All cables enter the robot's base through one plate at the rear. The opening is 122 × 188 mm. From its centre, x right and y up, M4 threads in the base are at (±67, ±92) and (±67, 0). A seal and 1 mm spacer rings lie between.

It carries:
- power socket, upright, at (34, 20): insert 84.6 × 33.6, four M4 at 103 × 32
- D-sub, upright, at (−6, −20): body 27.5 × 10.7, two M3 33.3 apart
- Ethernet coupler, upright, at (−25, −20): body 17 × 16, two M3 27 apart
- M12 × 1 fittings at (−47, −2), (−47, −20), (−47, −38)
- M20 × 1 fittings at (−36, 35), (−36, 70)
- earth stud M4 at (−6, 52)
- conduit holder, M5, at (0, −82)

Fitters push and pull plugs here. The plate must be earthed. Clean room; 800 a year.

A flat panel with many openings is a laser job: 3 mm S235, 146 × 208 mm with 8 mm corners, painted white and masked where it must earth.

Socket bodies get 0.7 mm of play all round and the round fittings 0.3 mm on diameter, so the bought parts drop in after painting. The narrowest bridge between two connectors, from D-sub to Ethernet, is 4.2 mm wide, still more than the sheet's thickness. The D-sub's own threads lie only 0.7 mm from its opening, which is the plate's weak spot.

The sockets' screws are tapped straight into the plate, which saves loose nuts behind a crowded panel. In 3 mm an M3 gets six turns and an M4 four. The M5 for the conduit holder gets fewer than four and takes the pull of hanging conduits, so it also needs a thin nut behind.

Six screws hold the plate. The middle pair halves the 184 mm span on the long sides, which keeps the seal pressed when a plug is pulled out.

The model, in FreeCAD:

```python
"""Connector plate."""

import math

import FreeCAD as App
import Part
from FreeCAD import Vector

SHEET_T = 3
CLEAR = {3: 3.4, 4: 4.5, 5: 5.5, 6: 6.6, 8: 9, 12: 13.5}
Z = Vector(0, 0, 1)


def corners(x, y, at=(0, 0)):
    return [(at[0] + a * x, at[1] + b * y) for a, b in ((1, -1), (1, 1), (-1, 1), (-1, -1))]


def oblong(length, width, r, at=(0, 0)):
    """The four corner circles of a rounded rectangle."""
    return [(x, y, r) for x, y in corners(length / 2 - r, width / 2 - r, at)]


REAR_COVER = oblong(146, 208, 8)
REAR_SCREWS = [*corners(67, 92), (-67, 0), (67, 0)]
# Sockets: (screws, body)
DSUB = (33.3, (27.5, 10.7))  # D-sub shell size A, IEC 60807-3
RJ45 = (27, (17, 16))  # a coupler: an IEC 60603-7 mouth on each side
SOCKET_PLAY = 0.7
POWER_SCREWS = corners(51.5, 16)
POWER_INSERT = (84.6, 33.6)
PORT_D = 12
LARGE_PORT_D = 20
PORT_PLAY = 0.3
USER_DSUB, USER_RJ45, USER_FORCE, USER_AIR = (-22, 0), (-3, 0), (19, 0), [(19, -18), (19, 18)]
REAR_USER = App.Placement(Vector(-28, -20, 0), App.Rotation(Z, 180))
REAR_POWER, REAR_SIGNAL, REAR_EXHAUST, REAR_EARTH = (34, 20), (-36, 35), (-36, 70), (-6, 52)
REAR_HOLDER = (0, -82)


def rim(circles):
    """The lines and arcs round a list of circles."""
    rounds = [(Vector(x, y, 0), r) for x, y, r in circles]
    if len(rounds) == 1:
        return [Part.Circle(rounds[0][0], Z, rounds[0][1]).toShape()]
    tangents, edges = [], []
    for (a, ra), (b, rb) in zip(rounds, rounds[1:] + rounds[:1]):
        turn = App.Rotation(Z, -math.degrees(math.acos((ra - rb) / (b - a).Length)))
        out = turn.multVec((b - a).normalize())
        tangents.append((a + out * ra, b + out * rb))
    for (p, q), (r, _), (c, radius) in zip(tangents, tangents[1:] + tangents[:1], rounds[1:] + rounds[:1]):
        middle = c + ((q - c) + (r - c)).normalize() * radius
        edges += [Part.LineSegment(p, q).toShape(), Part.Arc(q, middle, r).toShape()]
    return edges


def outline(circles):
    return Part.Face(Part.Wire(rim(circles)))


def spots(place, points=((0, 0),)):
    """Where points of a placed pattern lie in the plane under it."""
    return [tuple(place.multVec(Vector(x, y, 0)))[:2] for x, y in points]


def holes(d, points):
    return [[(x, y, d / 2)] for x, y in points]


def upright(at):
    return App.Placement(Vector(*at, 0), App.Rotation(Z, 90))


def socket_screws(screws):
    return [(side * screws / 2, 0) for side in (-1, 1)]


def socket_opening(body, place):
    return [(*p, 1) for p in spots(place, corners(*(size / 2 + SOCKET_PLAY - 1 for size in body)))]


def user_panel(place):
    """Openings and threads for the D-sub, the Ethernet coupler and the three M12 fittings."""
    sockets = [(DSUB, place * upright(USER_DSUB)), (RJ45, place * upright(USER_RJ45))]
    openings = holes(PORT_D + PORT_PLAY, spots(place, [USER_FORCE, *USER_AIR]))
    for (screws, body), at in sockets:
        openings.append(socket_opening(body, at))
        openings += holes(3, spots(at, socket_screws(screws)))
    return openings


openings = [
    *holes(CLEAR[4], REAR_SCREWS),
    *user_panel(REAR_USER),
    socket_opening(POWER_INSERT, upright(REAR_POWER)),
    *holes(LARGE_PORT_D + PORT_PLAY, [REAR_SIGNAL, REAR_EXHAUST]),
    *holes(4, [*spots(upright(REAR_POWER), POWER_SCREWS), REAR_EARTH]),
    *holes(5, [REAR_HOLDER]),
]

thickness = Vector(0, 0, SHEET_T)
piece = outline(REAR_COVER).extrude(thickness)
result = piece.cut([outline(opening).extrude(thickness) for opening in openings])
Part.show(result)
```
